Rotor shaft of a 400 W servo motor with a brake. Datum: the motor's mounting face; plus is forward, toward the pulley.

- Pulley: 14 h6, from +3 to +30, key 5 × 5 × 20 centred at +18.
- Seal lip on 15 mm, between +2 and −5.
- Front bearing: bore 15, from −6.5 to −17.5, held both ways.
- Rotor core with end rings: bore 18, from −24 to −69; sheets keyed 3 mm wide.
- Brake hub: bore 15, from −72 to −80.5, key 3 × 3 × 6, held both ways.
- Rear bearing: bore 12, from −109.3 to −117.3.
- Encoder hub: bore 8, M3 screw in the shaft's end at −126.5.
- Loads: 245 N across at +22.6, 98 N along, 3.8 N m; up to 6000 r/min.
- 50,000 a year.

Everything on this shaft is pushed on from one end or the other, so the diameters fall both ways from a single 20 mm collar between front bearing and rotor. To the rear come 18, 17.5, 15, 14.6, 12 and 8 mm. Each part slides freely over the smaller steps and grips only on the diameter it is made for.

It is turned from C45 bar, and the seats and the seal's track are ground. Bending is highest near the front bearing. At the ring groove, 14.3 mm across, it is 245 × 29.1 / 287 = 25 MPa, well within this steel even with the notch.

Retaining rings in 1.1 mm grooves hold the front bearing against the collar and the brake hub against the 17.5 mm step. All three keyways lie on one side and can be milled without turning the shaft. The pulley's keyway is open at the end, and the rotor's runs out at the rear so that the keyed sheets can slide in.

The part in CadQuery (millimetres):

```python
"""Shaft."""

from math import radians, tan
import cadquery as cq

LEAD_IN = 0.4
BRACKET_L = 18
FRAME_L = 59
HOUSING_L = 44
FRAME_Z = -BRACKET_L
HOUSING_Z = FRAME_Z - FRAME_L
COVER_Z = HOUSING_Z - HOUSING_L
PRESS = 0.02
PILOT_H = 3
FRONT_BEARING = (15, 35, 11)  # 6202
FRONT_BEARING_Z = -6.5
FRONT_RING_Z = FRONT_BEARING_Z - FRONT_BEARING[2]
SHEET, SHEETS = 0.5, 78
STACK = SHEET * SHEETS
STACK_Z = -27
BALANCE_T = 3
CORE_PRESS = 0.03
KEY_W, KEY_L, CORE_KEY_DEPTH, HUB_KEY_DEPTH = 3, 6, 1.4, 1.8
SHAFT_D, SHAFT_OUT = 14, 30
END_KEY_W = 5
END_KEY_L = 20
END_KEY_Z = 18
END_KEY_DEPTH = 3
CENTRE_D = 3
COLLAR_D, CORE_SEAT_D, NECK_D, HUB_SEAT_D, WAIST_D, TAIL_D = 20, 18, 17.5, 15, 14.6, 8
SHAFT_CLIP_D = 14.3
SHAFT_CLIP_GROOVE = 1.1
COLLAR_Z = STACK_Z + BALANCE_T
NECK_Z = STACK_Z - STACK - BALANCE_T - 0.5
TAIL_Z = COVER_Z - 5.5
TAIL_TAP_DEPTH, TAIL_DRILL_DEPTH = 8, 10
END_WALL = 2.5
REAR_BEARING = (12, 28, 8)  # 6001
WAVE_GAP = 1.2
REAR_BEARING_Z = COVER_Z + END_WALL + WAVE_GAP
BRAKE_SEAT = 30
BRAKE_L = 22
BRAKE_Z = HOUSING_Z - BRAKE_SEAT + BRAKE_L  # pole face
AIR_GAP = 0.15
ARMATURE_T = 3.8
HUB_L = 8.5
HUB_Z = BRAKE_Z + AIR_GAP + ARMATURE_T + 0.5
DISC_HUB_PLAY = 0.005


def lean(depth, angle):
    return depth * tan(radians(angle))


def turned(*points):
    """A section revolved about Z, from (diameter, z) points."""
    return cq.Workplane("XZ").polyline([(d / 2, z) for d, z in points]).close().revolve(360, (0, 0, 0), (0, 1, 0))


def shaft_steps():
    """Diameter and rear end of each step of the shaft, from the pulley end."""
    return [(SHAFT_D - PRESS / 2, PILOT_H), (FRONT_BEARING[0] + PRESS / 2, FRONT_RING_Z), (COLLAR_D, COLLAR_Z), (CORE_SEAT_D + CORE_PRESS, NECK_Z), (NECK_D, HUB_Z + HUB_L),
            (HUB_SEAT_D + PRESS / 2, HUB_Z - 1.5), (WAIST_D, REAR_BEARING_Z + REAR_BEARING[2]), (REAR_BEARING[0] + PRESS / 2, REAR_BEARING_Z - 0.5), (TAIL_D - DISC_HUB_PLAY, TAIL_Z)]


def shaft_outline(steps):
    """Each step ends in a lead-in, on the side from which its part is pushed on."""
    points, start, sizes = [], SHAFT_OUT, [0, *(d for d, end in steps), 0]
    for (d, end), before, after in zip(steps, sizes, sizes[2:]):
        front, rear = start > FRONT_RING_Z, end < COLLAR_Z
        points += [(before if d - before < 4 * LEAD_IN else d - 2 * LEAD_IN, start), (d, start - LEAD_IN)] if front else [(d, start)]
        points += [(d, end + LEAD_IN), (after if d - after < 4 * LEAD_IN else d - 2 * LEAD_IN, end)] if rear else [(d, end)]
        start = end
    return list(dict.fromkeys(points))


HUB_KEY_Z = HUB_Z + (SHAFT_CLIP_GROOVE + HUB_L) / 2
CORE_KEYWAY = (COLLAR_Z - KEY_W / 2 - 1, HUB_Z + HUB_L)  # centres of its ends
HUB_KEYWAY = (HUB_KEY_Z + (KEY_L - KEY_W) / 2, HUB_KEY_Z - (KEY_L - KEY_W) / 2)
END_KEYWAY = (SHAFT_OUT, END_KEY_Z - (END_KEY_L - END_KEY_W) / 2)
CLIP_GROOVES = (FRONT_BEARING_Z, HUB_Z)

shaft = turned((0, SHAFT_OUT - CENTRE_D / 2 / tan(radians(30))), (CENTRE_D, SHAFT_OUT), *shaft_outline(shaft_steps()), (0, TAIL_Z))

for z in CLIP_GROOVES:
    shaft = shaft.cut(cq.Workplane("XY", origin=(0, 0, z)).circle(COLLAR_D / 2).circle(SHAFT_CLIP_D / 2).extrude(SHAFT_CLIP_GROOVE))

for (front, rear), width, floor in ((END_KEYWAY, END_KEY_W, SHAFT_D / 2 - END_KEY_DEPTH), (CORE_KEYWAY, KEY_W, CORE_SEAT_D / 2 - CORE_KEY_DEPTH),
                                    (HUB_KEYWAY, KEY_W, HUB_SEAT_D / 2 - HUB_KEY_DEPTH)):
    keyway = (
        cq.Workplane("YZ", origin=(floor, 0, 0))
        .center(0, (front + rear) / 2)
        .slot2D(front - rear + width, width, 90)
        .extrude(width)
    )
    shaft = shaft.cut(keyway)

# M3 in the tail: the thread, then the tap drill with its point
TAP_D, TAP_DRILL_D = 3, 2.5
shaft = shaft.cut(
    turned(
        (0, TAIL_Z),
        (TAP_D, TAIL_Z),
        (TAP_D, TAIL_Z + TAIL_TAP_DEPTH),
        (TAP_DRILL_D, TAIL_Z + TAIL_TAP_DEPTH),
        (TAP_DRILL_D, TAIL_Z + TAIL_DRILL_DEPTH),
        (0, TAIL_Z + TAIL_DRILL_DEPTH + lean(TAP_DRILL_D / 2, 31)),
    )
)

result = shaft
```
